A protective window in a laser head, 50 mm across and 2 mm thick, must slide in and out of its housing by hand on a tray, and must not fall out of it. Taking the beam's axis and the slot's mid-height as datum, the slot is 59 mm wide and 9 mm high with 4 mm corners, its back is rounded to 58.96 mm about the axis and its mouth lies 38 mm in front; a sprung PTFE ring, 46.5 mm inside, 50.5 mm outside and 3.4 mm high when free, lies on the glass and has to be squeezed by 0.3 mm against the slot's roof. The beam needs 40 mm clear, a front plate is held by two M3 screws at x = ±14 that reach 7 mm in, a gloved hand pulls with up to 50 N, and 450 trays a year are wanted.

Glass, seal and slot fix the heights. The tray is 8.8 mm thick, which leaves 0.2 mm of play; the sprung ring presses the tray onto the slot's floor, so all of it lies above. Its pocket is 4.9 mm deep, so 2.9 mm remain over the glass; with the 0.2 mm gap the seal has 3.1 mm and its full 0.3 mm of squeeze. A 5 mm pocket would give it 3.2 mm and squeeze it by only 0.2 mm, 0.1 mm less than asked for.

The pocket is 50.2 mm wide. The glass drops in freely, while the 50.5 mm ring is tight and keeps it there. A 45 mm bore leaves a 2.6 mm ledge under the glass and more than the beam needs.

The outline is 57.8 mm wide with a round back, to follow the slot. Its rims have 3 mm chamfers, because square edges would strike the slot's 4 mm corners. The front end stays square and lies flush with the mouth, where the two M3 threads hold the plate.

It is milled from 6061, with seat and outline in one set-up, and anodised.

The model, in CadQuery:

```python
"""Drawer tray."""

import math
import cadquery as cq

SIDE = 76  # depth of the housing, with the beam's axis in its middle; the slot's mouth is in its front
HALF = SIDE / 2
PITCH = {3: 0.5, 4: 0.7, 5: 0.8, 6: 1, 7: 1, 8: 1.25}
POINT_ANGLE = 140  # of the drills
WINDOW_BORE = 45
TRAY_W, TRAY_T, TRAY_CHAMFER, TRAY_POCKET, TRAY_SEAT = 57.8, 8.8, 3, 4.9, 50.2
GRIP_SCREW_X = 14


def point_length(d):
    return d / 2 / math.tan(math.radians(POINT_ANGLE / 2))


def tapped(d, reach):
    """For a screw that goes in by reach: tapped 1.5 pitches further, and drilled 2 more."""
    pitch = PITCH[d]
    full = round(reach + 1.5 * pitch + 0.05, 1)
    drill = round(20 * (d - pitch)) / 20
    depth = round(full + 2 * pitch, 1)
    return (
        cq.Workplane("XY")
        .polyline([
            (0, 0),
            (d / 2, 0),
            (d / 2, full),
            (drill / 2, full),
            (drill / 2, depth),
            (0, depth + point_length(drill)),
        ])
        .close()
        .revolve(360, (0, 0, 0), (0, 1, 0))
    )


tray = (
    cq.Workplane("XY", origin=(0, 0, -TRAY_T / 2))
    .moveTo(-TRAY_W / 2, -HALF)
    .lineTo(TRAY_W / 2, -HALF)
    .lineTo(TRAY_W / 2, 0)
    .threePointArc((0, TRAY_W / 2), (-TRAY_W / 2, 0))
    .close()
    .extrude(TRAY_T)
)
tray = tray.faces("|Z").edges("not <Y").chamfer(TRAY_CHAMFER)

top = cq.Workplane("XY", origin=(0, 0, TRAY_T / 2))
tray = tray.cut(top.circle(WINDOW_BORE / 2).extrude(-TRAY_T))
tray = tray.cut(top.circle(TRAY_SEAT / 2).extrude(-TRAY_POCKET))

grip_screw = tapped(3, 7)
for x in (-GRIP_SCREW_X, GRIP_SCREW_X):
    tray = tray.cut(grip_screw.translate((x, -HALF, 0)))

result = tray
```
